We need the plate that joins two side walls at the top of a wafer-frame carrier and holds its two folding handles. Take the plate's centre as datum, x across, y fore and aft.

The walls' inner faces are at x ±183. Each has clearance holes for two M4 screws at y ±29, 7 mm below the wall's top edge; the screws reach 8.5 mm past the face. A clear cover lies 14.5 mm below that edge, and another carrier may stand on the edges, so stay between the two.

The handles are 8 mm thick U-shapes. They pivot on 3 mm spring pins, 20 long, at x ±151, with legs centred on y ±45.5 and grips centred 52 mm inboard of the pivots. Folded, they must lie flush, with the grips resting on the plate, and let a finger under the grip. Raised, they stop 5° short of upright, with the grips 5 mm inboard of the pivots; there each leg's toe needs a floor 4.4 mm below the pivot. Each handle lifts 180 N. The carrier is washed in deionised water. Yearly need: 600.

The handle legs want two straight grooves, and a groove along the whole length is free in an extrusion. I use 6061-T6, sawn, milled to 366 mm and anodised.

The plate is 12 mm thick, inside the 14.5 mm available, and 112 mm wide. The grooves are 9 mm wide and 8.4 mm deep. With the pivot 4 mm below the surface, their floors give the toes their 4.4 mm. A middle channel, 34 mm wide and equally deep, saves about 240 g. It leaves two ribs 24 mm wide, and the M4 threads go into their ends, 12 mm deep.

A milled pocket 30 mm long crosses the plate at each grip, leaving 15 mm of finger room on the hinge side. One need is missed: the 8 mm grip rests on the floor of the 8.4 mm recess, so no finger gets under it. As drawn it can only be pinched, with the thumb in the middle channel. To mend this, the floor must be cut through below the grip and the finger room, 34 mm wide, and the grip thinned from below to 4 mm over that width. A fingertip then has about 14.5 - 1 - 0.4 - 4 = 9 mm between grip and cover. The thinned grip bends to at most (180 × 91 / 4) / (4 × 8² / 6) = 96 MPa when lifting, well below the 240 MPa yield of 6061-T6. Here the floor is 3.6 mm thick, stiffened by the 6 mm outer ribs. Lifting bends this section to about 180 × 37 / 437 = 15 MPa, or 180 × 37 / 414 = 16 MPa with the floor cut through.

The pivot holes run 22 mm in from each edge, through the outer rib and the groove into the next rib, so every pin is held on both sides of its leg.

CAD program (CadQuery, mm):

```python
"""Top plate."""

import cadquery as cq

SIDES = (-1, 1)  # left, right
RIB_SPAN = 366
M4 = 4
M4_CORE = 3.3
M4_THREAD = 12
M4_DRILLED = 15
TOP_W = 112
TOP_T = 12
TOP_SCREW_YS = (-29, 29)
CHANNEL_W, GROOVE_W, GROOVE_Y = 34, 9, 45.5
POCKET_W, POCKET_X = 30, 103
RECESS_DEPTH = 8.4
HANDLE_T = 8
HINGE_X, HINGE_UP = 151, (TOP_T - HANDLE_T) / 2
DOWEL_D = 3
DOWEL_HOLE_DEPTH = 22


def top_section():
    """Corners (y, z) of the top extrusion: a middle channel, and a groove for the handles at each edge."""
    top, floor = TOP_T / 2, TOP_T / 2 - RECESS_DEPTH
    corners = [(-TOP_W / 2, top), (-TOP_W / 2, -top), (TOP_W / 2, -top), (TOP_W / 2, top)]
    for y, w in ((GROOVE_Y, GROOVE_W), (0, CHANNEL_W), (-GROOVE_Y, GROOVE_W)):
        corners += [(y + w / 2, top), (y + w / 2, floor), (y - w / 2, floor), (y - w / 2, top)]
    return corners


plate = cq.Workplane("YZ").polyline(top_section()).close().extrude(RIB_SPAN / 2, both=True)

# pockets for the grips and a finger
pockets = (
    cq.Workplane("XY", origin=(0, 0, TOP_T / 2))
    .pushPoints([(s * POCKET_X, 0) for s in SIDES])
    .box(POCKET_W, 2 * GROOVE_Y, 2 * RECESS_DEPTH)
)
plate = plate.cut(pockets)

for end in ("<X", ">X"):
    plate = (
        plate.faces(end)
        .workplane(origin=(0, 0, 0))
        .pushPoints([(y, 0) for y in TOP_SCREW_YS])
        .cboreHole(M4_CORE, M4, M4_THREAD, M4_DRILLED)
    )

for edge in ("<Y", ">Y"):
    plate = (
        plate.faces(edge)
        .workplane(origin=(0, 0, 0))
        .pushPoints([(s * HINGE_X, HINGE_UP) for s in SIDES])
        .hole(DOWEL_D, DOWEL_HOLE_DEPTH)
    )

result = plate
```
